A fibre cable's aramid yarn has to be locked to a brass anchor and its jacket gripped at the same time, against 100 N of pull and a 50 N sideways knock at the outer end. From the end nearest the cassette, whose wall is 0.2 mm away, the anchor's grooved spigot is 7.5 mm in diameter for 10 mm; beyond it comes the 6.5 mm jacket, backed from inside by a 5 mm tube as far as 23.5 mm. The ribbon in that tube must not be squeezed, and heat-shrink with a 12 mm bore slides over everything afterwards. Each of 10,000 trunks a year takes two.

Soft copper can be closed onto yarn and jacket and stays closed. The blank is turned from tube with 0.4 mm of extra bore, so it slides over the spread yarn.

The finished band has two diameters. Its wide end, 7.5 mm in bore with a 1 mm wall, presses the yarn into the grooves for 10 mm. The narrow end closes to 6.2 mm, a 0.3 mm bite into the jacket.

At 24 mm long, its full grip ends 23.6 mm along, about where the backing tube stops, so the jacket is not pinched against loose fibres. Both mouths are belled by 0.4 mm to keep edges off yarn and jacket. The outside tapers from 9.5 to 8.5 mm over 2 mm, well inside the heat-shrink's bore.

The model, in CadQuery:

```python
"""Crimp band. The wide end presses the cable's yarn into the anchor's grooves, the narrow end grips the jacket. The yarn is left out"""

import cadquery as cq

CABLE_D = 6.5
BAND_WIDE_L, BAND_STEP, BAND_L = 10, 2, 24
BAND_T, BAND_SLACK, BAND_BITE, BELL = 1, 0.4, 0.3, 0.4  # wall, room before crimping, squeeze on the jacket, mouth
ANCHOR_D = 7.5
BREAK = 0.3


def band_sizes(crimped):
    """Bore and outside of the band's wide and narrow ends; crimping keeps the section's area."""
    ends = [(d, d - bite, d + 2 * BAND_T) for d, bite in ((ANCHOR_D, 0), (CABLE_D, BAND_BITE))]
    return [(bore, out) if crimped else (d + BAND_SLACK, round(((d + BAND_SLACK) ** 2 + out ** 2 - bore ** 2) ** 0.5, 1)) for d, bore, out in ends]


crimped = True

(wide_bore, wide), (narrow_bore, narrow) = band_sizes(crimped)
band = (
    cq.Workplane("XZ")
    .polyline([
        (wide_bore / 2, BELL), (wide_bore / 2 + BELL, 0), (wide / 2, 0), (wide / 2, BAND_WIDE_L),
        (narrow / 2, BAND_WIDE_L + BAND_STEP), (narrow / 2, BAND_L),
        (narrow_bore / 2 + BELL, BAND_L), (narrow_bore / 2, BAND_L - BELL),
        (narrow_bore / 2, BAND_WIDE_L + BREAK), (wide_bore / 2, BAND_WIDE_L),
    ])
    .close()
    .revolve(360, (0, 0, 0), (0, 1, 0))
)

result = band
```
